Low in each side of the robot's body, three ultrasonic sensors look outward. We need the recess that holds them and also ties the thin body wall to the frame.

The datum is the frame's side face. It has two M6 threads, 105 mm apart on a level line. The body wall's outer face is 83.5 mm outboard, leaning 1.5° inward toward the top, with a round-ended opening of 311 × 57 mm centred on the threads. The sensors have M22 × 1 bodies, 105 mm apart with the middle one on centre, and heads 30 mm across and 14 mm long. They clamp through the recess's floor together with a 3 mm cover plate.

Passing carts must not touch the heads. Rain runs in and has to run out. The same piece serves both sides: 200 a year.

A tray with sensors, screws and a drain is a natural moulding, and a simple aluminium tool serves 200 a year. ABS, 3 mm thick, with inside corners of 1.5 mm radius.

The floor lies 26 mm behind the wall's face. Plate and head take 17 mm, so the sensors stay 9 mm inside the body. The tray opens outward by 1° for release, and a 2 mm flange of 316 × 62 mm laps the opening's edge. It follows the wall's lean. A pull on the wall could start a crack at a sharp corner between flange and tray, so this one has a radius of 0.5 mm, which is all that the gap to the opening allows. If the opening sits 0.3 mm off centre, the flange stands off by only 0.1 mm.

Two hollow legs reach from the floor to the frame, 57.5 mm behind the floor's face. Long M6 screws clamp through them, so the load goes into the legs and the flange draws the wall in without crushing it. The legs taper outside and in, and their core holes narrow from 7.7 to 6.5 mm.

At the frame each leg stands on only 74 mm² of ABS. An M6 screw's usual 10 N m would press it with some 8.3 kN, or 112 MPa, and ABS yields near 40 MPa. The screws therefore have a nylon patch on their threads and are tightened only 1 N m beyond its drag, which gives 11 MPa. Liquid threadlocker can crack ABS and must not be used.

Three 22.3 mm holes take the sensors. A 14 mm drain is drilled in the lowest side, which keeps a side core out of the tool.

The model, in CadQuery:

```python
"""Side recess. Drawn from the floor's outer face, midway between the screws: x runs along the robot, y up and z outward. The frame's side face lies at z = -57.5."""

import math
import cadquery as cq

SIDES = (-1, 1)  # right, left
CLEAR = {3: 3.4, 4: 4.5, 5: 5.5, 6: 6.6, 8: 9, 10: 11, 12: 13.5, 16: 17.5}
DRAFT = 1.5
SHELL_TOP = 800
HULL = ((-212, 262, 60), (30, 370, 300), (850, 370, 90), (1175, 0, 110))
INSERT_AT, INSERT_L, INSERT_H, INSERT_DEPTH, SONAR_PITCH, SONAR_D = (460, 286), 310, 56, 26, 105, 22
DRAIN_D = 14
INSERT_WALL, MOULD_R = 3, 1.5  # the mouldings' inside corners are rounded with half their wall
FLANGE_R = 0.5  # behind the flange, where the gap to the wall's opening allows no more
FRAME_Y = 300


def tan(degrees):
    return math.tan(math.radians(degrees))


def lean(z):
    """How far the drafted wall stands outside the hull's plan at this height."""
    return (SHELL_TOP - z) * tan(DRAFT)


INSERT_REACH = HULL[1][1] + lean(INSERT_AT[1]) - INSERT_DEPTH - FRAME_Y
INSERT_SCREWS = [(side * SONAR_PITCH / 2, 0) for side in SIDES]  # M6 with a nylon patch, tightened 1 N m beyond its drag: more would crush the legs' feet
SONARS = [(k * SONAR_PITCH, 0) for k in (-1, 0, 1)]
INSERT_MOUTH = cq.Plane(origin=(0, 0, INSERT_DEPTH), xDir=(1, 0, 0), normal=(0, tan(DRAFT), 1))


def insert_tray(wall):
    """The drafted tray, drawn in by so much."""
    return (
        cq.Workplane("XY", origin=(0, 0, wall - INSERT_WALL))
        .slot2D(INSERT_L - 2 * wall - 1, INSERT_H - 2 * wall - 1)
        .extrude(INSERT_DEPTH + 10, taper=-1)
        .faces("<Z")
        .edges()
        .fillet(MOULD_R + INSERT_WALL - wall)
    )


def cones(bottom, top, z):
    """Cones at the screws, from this height up to the floor's inner end at z = 0."""
    cone = cq.Solid.makeCone(bottom, top, -z)
    return (
        cq.Workplane("XY", origin=(0, 0, z))
        .pushPoints(INSERT_SCREWS)
        .eachpoint(lambda place: cone.moved(place))
    )


def insert_moulding():
    """The recess for three ultrasonic sensors. Its two legs tie the shell's sill to the chassis; it is let into the wall"""
    beyond = cq.Workplane(INSERT_MOUTH).rect(2 * INSERT_L, 2 * INSERT_H).extrude(20)
    flange = cq.Workplane(INSERT_MOUTH).slot2D(INSERT_L + 6, INSERT_H + 6).extrude(2)
    legs = cones(6.2, 6.2 + INSERT_REACH * tan(0.6), -INSERT_REACH)
    # the holes that a mould's tapered pins leave
    cores = cones((CLEAR[6] + 1.1) / 2, (CLEAR[6] - 0.1) / 2, -INSERT_REACH - 0.5)
    sonars = (
        cq.Workplane("XY", origin=(0, 0, -INSERT_WALL - 1))
        .pushPoints(SONARS)
        .circle((SONAR_D + 0.3) / 2)
        .extrude(INSERT_WALL + 2)
    )

    # the flange's root and the legs' roots are rounded while the tray is still solid
    flange_root = cq.selectors.BoxSelector(
        (-INSERT_L / 2 - 2, -INSERT_H / 2 - 2, INSERT_DEPTH - 5),
        (INSERT_L / 2 + 2, INSERT_H / 2 + 2, INSERT_DEPTH + 5),
        boundingbox=True,
    )
    leg_roots = cq.selectors.BoxSelector(
        (-SONAR_PITCH / 2 - 10, -10, -INSERT_WALL - 1),
        (SONAR_PITCH / 2 + 10, 10, -INSERT_WALL + 1),
        boundingbox=True,
    )
    return (
        insert_tray(0)
        .cut(beyond)
        .union(flange)
        .edges(flange_root)
        .fillet(FLANGE_R)
        .union(legs)
        .edges(leg_roots)
        .fillet(MOULD_R)
        .cut(insert_tray(INSERT_WALL))
        .cut(cores)
        .cut(sonars)
    )


drain = (
    cq.Workplane("XZ", origin=(0, -INSERT_H / 2 + 5, INSERT_DEPTH / 2))
    .circle(DRAIN_D / 2)
    .extrude(7)
)

result = insert_moulding().cut(drain)
```
